- Job: the hinge between a robot's hull and a rocker that carries two wheels. It swings 15 degrees each way, slowly, greased, in mud and water.
- Datum: the hull's outer face, outward positive.
- Hull side: two bronze bushes, bore 60 mm, from +3 to −20 and from −36 to −59. Each has an O-ring, 59.4 mm inside when fitted, near the end that faces away from the other bush. The shaft goes in from outside.
- A bought self-locking slotted nut M55×2, 11 mm wide, closes the inner end.
- Rocker side: bore 76 mm from +5 to +15, then a flat seat with six M8 tapped holes on a 96 mm circle. There is room for 140 mm diameter there.
- Two motor leads pass along the axis and need 30 mm clear.
- Load: 3.4 kN across the axis at +180, about half the robot's weight, doubled for shock.
- Yearly need: 20.

Bending is worst at the outer bush's middle: 3.4 kN × 0.189 m = 640 N m. A 60 mm journal with a 36 mm bore has 18,400 mm³, so it sees 35 MPa. Strength would allow a softer metal, but the journal rubs on bronze and carries a fine thread, so I turn it from 42CrMo4.

- Journal 59.91 mm, for a greased running fit.
- A shoulder at +3.1 and a nut seat at −59.1 leave 0.2 mm of end play, so tightening the nut can't clamp the bushes.
- A 20 degree cone, 2.5 mm long, starts at 58.1 mm. That is smaller than the fitted O-rings, so they ride up it and aren't cut.
- A 75.7 mm collar centres the rocker. The 114 mm flange, 10 mm thick, takes six M8 screws.
- The 36 mm bore passes the leads.

Thread, journal, collar and bore are all round about one axis, so only the flange holes need a drill.

CAD program (CadQuery, mm):

```python
"""Pivot shaft."""

import math
import cadquery as cq

CLEARANCE = {3: 3.4, 4: 4.5, 5: 5.5, 6: 6.6, 8: 9, 10: 11}  # ISO 273, medium
LEAD_IN = 0.5
WELD_PLAY = 0.3  # the collar's play in the rocker's bore
WALL = 10
PIVOT_D = 60
PIVOT_BORE = 36
PIVOT_COLLAR = 76
PIVOT_L, PIVOT_GAP, BUSH_FLANGE, PIVOT_THREAD, END_PLAY = 56, 5, 3, 55, 0.1
PIVOT_NUT_Z = -PIVOT_L - BUSH_FLANGE - END_PLAY
PIVOT_NUT_END, PIVOT_LEAD_IN = PIVOT_NUT_Z - 14, (2.5, 20)  # the lead-in's length and angle, ISO 3601-2


def steps(start, *lengths):
    """The (diameter, z) corners of a stepped shaft or bore; each length is (diameter, z at its end)."""
    corners = []
    for diameter, end in lengths:
        corners += [(diameter, start), (diameter, end)]
        start = end
    return corners


def turned(corners, chamfered):
    """Revolves (diameter, z) corners about z, with a chamfer on the edges at the chamfered ones."""
    return (
        cq.Workplane("XZ")
        .polyline([(diameter / 2, z) for diameter, z in corners])
        .close()
        .revolve(360, (0, 0), (0, 1))
        .edges("%CIRCLE")
        .filter(lambda e: any(
            abs(e.radius() - diameter / 2) < 1e-3 and abs(e.Center().z - z) < 1e-3
            for diameter, z in chamfered
        ))
        .chamfer(LEAD_IN)
    )


def hollow_pivot(end):
    """The cone at the journal's end leads it through the O-rings."""
    flange, journal, (cone, angle) = PIVOT_GAP + WALL, PIVOT_D - 0.09, PIVOT_LEAD_IN
    top = flange + 10
    collar, collar_z = PIVOT_COLLAR - WELD_PLAY, BUSH_FLANGE + END_PLAY
    outside = (
        steps(end, (PIVOT_THREAD, PIVOT_NUT_Z - 4), (PIVOT_THREAD - 3, PIVOT_NUT_Z))
        + [(journal - 2 * cone * math.tan(math.radians(angle)), PIVOT_NUT_Z)]
        + steps(PIVOT_NUT_Z + cone, (journal, collar_z), (collar, flange), (114, top))
    )
    bore = [(PIVOT_BORE, top), (PIVOT_BORE, end)]
    chamfered = bore + [
        (PIVOT_THREAD, end),
        (PIVOT_THREAD, PIVOT_NUT_Z - 4),
        (collar, collar_z),
        (114, flange),
        (114, top),
    ]
    return (
        turned(outside + bore, chamfered)
        .faces(">Z")
        .workplane(origin=(0, 0, top))
        .polarArray(96 / 2, 0, 360, 6)
        .hole(CLEARANCE[8])
    )


result = hollow_pivot(PIVOT_NUT_END)
```
